A kettle's flip cap must snap shut and snap open, and this fixed piece gives the snap. It sits on a 3 mm pin between two ears 7.2 mm apart. From the pin, the spout's 31 mm tube has its axis 27.5 mm below, and a bracket's web stands 5.3 mm behind, up to 4.8 mm below the pin; both carry 0.18 mm of enamel that must not see point loads. A 4 mm ball in the lever presses towards the pin, from 10° above outward when shut to 100° when open. Its spring gives 11 N with the ball's centre 6.15 mm out, and 5.3 N more per millimetre. Each end should be held with about 40 N·mm before friction. The open lever stops on this piece with a flat face 5.9 mm behind the pin, which reaches down to 3.6 mm below it, and nothing may reach past 5.9 mm on the ball's side. Quantity: 30,000 a year.

The ball needs a hill midway between its two rest positions, so the lobe points 55° above outward. Its radius is 2.5 mm, centred 3.2 mm from the pin. At either end the ball meets a flank at 30°, which gives 11 × 0.58 × 6.15 = 39 N·mm. Over the crest it rises 1.55 mm, and the spring reaches 19 N.

That is a point contact and would dent soft stainless. I use stainless 420 at 52 HRC, moulded from powder, sintered and hardened, 5 mm wide throughout.

A stem takes the torque. Its flat back lies against the web and its foot is a saddle over the spout, each 0.1 mm off the enamel. That play lets the stem rock a degree or two, so the load lands on the 5 mm long edge where back and saddle meet. Left sharp, it would bite into the enamel, so it is rounded to 0.5 mm.

A tail reaches over the web, 0.6 mm above its edge, and ends 5.9 mm behind the pin. The lever strikes it there, metal to metal.

CAD program (CadQuery, mm):

```python
"""Cam. A lobe on a stem, whose back and saddle pass its torque to web and spout.

The origin is on the pin's axis: x points up, away from the spout, and z outward.
"""

from math import acos, cos, radians, sin, sqrt
import cadquery as cq

enamel = 0.18
spout_r = 15.5
pin_x = 27.5
pin_hole_d = 3.2
swing = 90
bracket_t = 1.2
bracket_w = 10
bracket_back = 6.5
web_top = 4.8
bracket_foot = pin_x - sqrt(spout_r**2 - (bracket_w / 2 - bracket_t) ** 2)
bore_tilt = 10
hub_r, lobe_r, lobe_throw, lobe_play = 3.2, 2.5, 3.2, 0.2
cam_w, cam_corner, cam_gap = 5, 0.3, enamel + 0.1
foot_round = 0.5  # the stem rocks in its play, and bears on the edge where back and saddle meet: rounded, it spares the enamel
sweep_r = lobe_throw + lobe_r + lobe_play
stop_l, stop_gap = 2.5, 0.6  # the tail's height, and its gap over the web's bare edge: the open lever strikes the tail, and no enamel

back, tail = bracket_t + cam_gap - bracket_back, stop_gap - web_top
lobe_angle = radians(90 - bore_tilt - swing / 2)
tangent_angle = acos((hub_r - lobe_r) / lobe_throw)  # from the lobe's direction to where the flanks touch


def on_hub(angle):
    return hub_r * cos(angle), hub_r * sin(angle)


def on_lobe(angle):
    return (
        lobe_throw * cos(lobe_angle) + lobe_r * cos(angle),
        lobe_throw * sin(lobe_angle) + lobe_r * sin(angle),
    )


upper, lower = lobe_angle + tangent_angle, lobe_angle - tangent_angle
lobe = (
    cq.Workplane("XZ")
    .moveTo(*on_hub(upper))
    .lineTo(*on_lobe(upper))
    .threePointArc(on_lobe(lobe_angle), on_lobe(lower))
    .lineTo(*on_hub(lower))
    .threePointArc(on_hub(lobe_angle + radians(180)), on_hub(upper))
    .close()
    .extrude(cam_w / 2, both=True)
)
stem = (
    cq.Workplane("XZ")
    .polyline([(hub_r / 2, 0), (0, hub_r), (-bracket_foot, 0), (-bracket_foot, back), (tail, back), (tail, -sweep_r), (tail + stop_l, -sweep_r)])
    .close()
    .extrude(cam_w / 2, both=True)
    .edges("|Y")
    .edges(cq.selectors.BoxSelector((tail - 0.1, -cam_w, -sweep_r - 0.1), (0, cam_w, back + 0.1)))
    .fillet(cam_corner)
)
pin_hole = cq.Workplane("XZ").circle(pin_hole_d / 2).extrude(cam_w, both=True)
saddle = cq.Workplane("XY").center(-pin_x, 0).circle(spout_r + cam_gap).extrude(pin_x / 2, both=True)

result = (
    lobe.union(stem)
    .cut(pin_hole)
    .cut(saddle)
    .edges(cq.selectors.BoxSelector((-bracket_foot, -cam_w, back - 0.1), (1 - bracket_foot, cam_w, back + 0.1)))
    .fillet(foot_round)
)
```
